Design the pin on which a humanoid robot's foot pitches, 40 a year. From the middle of the ankle, it runs in two PTFE-lined bushes of 18 mm bore, each from 14 to 26 mm out, in the fork of the lower leg; between them it carries a steel block 27.8 mm wide with an 18 mm bore, and must turn with that block. A 10 mm dowel, fast in the block, crosses the pin's axis squarely at the middle and goes in after it, when only the pin's ends can be reached. The load is 8.5 kN, square to the pin and up to 25° off square to the dowel, and reverses with each step.

The bushes want a hard, smooth journal and the reversing load a tough core, so the pin is turned from 16MnCr5, case-hardened and ground to 17.97 mm. At 52 mm long it fills both bushes. Each carries 4.25 kN on 18 × 12 mm, or 20 MPa.

The crossing dowel serves as the lock, so the pin needs no head, ring or screw. Its hole is 10.2 mm, wide enough for the dowel to slide through. That makes the weakest section: with the load 25° off, 23 N m on about 130 mm³ and 50 N m on 730 mm³ add up to a nominal 250 MPa at the hole's rim. The hole itself about doubles that there, to some 500 MPa, which reverses with each step. Case-hardened 16MnCr5 bears about 600 MPa of that kind, if the hole is drilled and its rim smoothed before the hardening. So the pin holds, but with little to spare.

The fitter can't see that hole once the pin is in. Two 3.2 mm holes in one end, 9 mm apart and in line with it, show its direction and take a pin wrench. Both ends have 0.8 mm chamfers to enter the bushes.

CAD program (build123d, mm):

```python
"""Ankle pitch pin. The 10 mm dowel passes through it and locks it in the block; two holes in its end, in line with the dowel's, take the wrench that turns it there."""

import math
from build123d import *

UP = Location()
OUT = Plane.YZ.location
ON_BASE = (Align.CENTER, Align.CENTER, Align.MIN)
CUT = Mode.SUBTRACT


def lift(z):
    return Pos(0, 0, z)


def grid_of(xs, ys):
    return [Pos(x, y) for x in xs for y in ys]


def eased(points):
    """A polygon of (a, b) or (a, b, chamfer) corners, with the chamfers cut."""
    out = []
    for k, (a, b, *edge) in enumerate(points):
        if not edge:
            out.append((a, b))
            continue
        for p, q, *_ in (points[k - 1], points[(k + 1) % len(points)]):
            run = math.hypot(p - a, q - b)
            out.append((a + (p - a) * edge[0] / run, b + (q - b) * edge[0] / run))
    return out


def turned(*points, mode=Mode.ADD):
    """Revolves a profile of (diameter, z) or (diameter, z, chamfer) corners about z."""
    with BuildSketch(Plane.XZ) as profile:
        with BuildLine():
            Polyline(*eased([(d / 2, *rest) for d, *rest in points]), close=True)
        make_face()
    revolve(profile.sketch, Axis.Z, mode=mode)


def bore(d, z0, z1, spots=(UP,), mode=CUT):
    with Locations(*[spot * lift(min(z0, z1)) for spot in spots]):
        Cylinder(d / 2, abs(z1 - z0), align=ON_BASE, mode=mode)


CHEEK = 26
PITCH_PIN_D = 18
ROLL_PIN_D = 10

with BuildPart() as pin:
    turned((0, -CHEEK), (PITCH_PIN_D - 0.03, -CHEEK, 0.8), (PITCH_PIN_D - 0.03, CHEEK, 0.8), (0, CHEEK))
    bore(ROLL_PIN_D + 0.2, -PITCH_PIN_D, PITCH_PIN_D, [OUT])
    bore(3.2, CHEEK - 4, CHEEK, grid_of((-4.5, 4.5), (0,)))

result = pin.part
```
